- An optical encoder's code disc has to run true on the tail of a motor shaft; this part joins them.
- Datum: the shaft's shoulder, z = 0. Its flat face is 6.68 mm across. The tail behind it is 5.98 mm across and ends at z = 8.6. From z = 2 it has a flat, 2.5 mm from the axis.
- Code disc: 29 mm outside, 10 mm bore, 0.3 mm thick. Its reading face looks forward and must lie at z = 0.5, at right angles to the axis. The track is at a 12.71 mm radius.
- A fixed read head stands 0.75 mm in front of the track.
- A cover's inner wall is at z = 12.8.
- Speed 1,000 rpm, load negligible, up to about 90 °C.
- It must come off for brake service and go back to the same place.
- 6,000 a year.

What matters is that bore, pilot and disc face are true to each other. They are cut in one chucking from 6061 bar, which no moulded or cast hub would match without the same turning.

The pilot is 9.97 mm across for the disc's 10 mm bore, and the hub's bore is 6 mm on a 5.98 mm shaft. With these plays the disc can sit 0.025 mm off centre, an error of 0.11° at the track. The flange face lies 0.8 mm from the shoulder, so the 0.3 mm disc bonded to it reads at z = 0.5. The flange is 18 mm across and backs the disc while staying inside the track.

Pushing the hub to the shoulder restores the head's gap after service. An M3 set screw on the shaft's flat locks it. The body is 13 mm across, so a 4 mm screw ends flush with it. At 8.3 mm long, the hub stays within the shaft's end.

The model, in CadQuery:

```python
"""Disc hub."""

import cadquery as cq

DISC_HUB_BORE = 6
CODE_DISC_BORE = 10
DISC_PILOT_L, DISC_FLANGE_D, DISC_FLANGE_T, DISC_HUB_D, DISC_HUB_L = 0.8, 18, 1.5, 13, 8.3
SET_SCREW_AT = 5.3

DISC_PILOT_D = CODE_DISC_BORE - 0.03

bore, pilot, flange, body, back = DISC_HUB_BORE / 2, DISC_PILOT_D / 2, DISC_FLANGE_D / 2, DISC_HUB_D / 2, DISC_PILOT_L + DISC_FLANGE_T

part = (
    cq.Workplane("XZ")
    .polyline([(bore, 0.2), (bore + 0.2, 0), (pilot - 0.3, 0), (pilot, 0.3), (pilot, DISC_PILOT_L), (flange, DISC_PILOT_L), (flange, back),
               (body, back), (body, DISC_HUB_L - 0.3), (body - 0.3, DISC_HUB_L), (bore, DISC_HUB_L)])
    .close()
    .revolve(360, (0, 0, 0), (0, 1, 0))
)

set_screw = cq.Workplane("XZ", origin=(0, 0, SET_SCREW_AT)).circle(3 / 2).extrude(-(body + 0.5))

result = part.cut(set_screw)
```
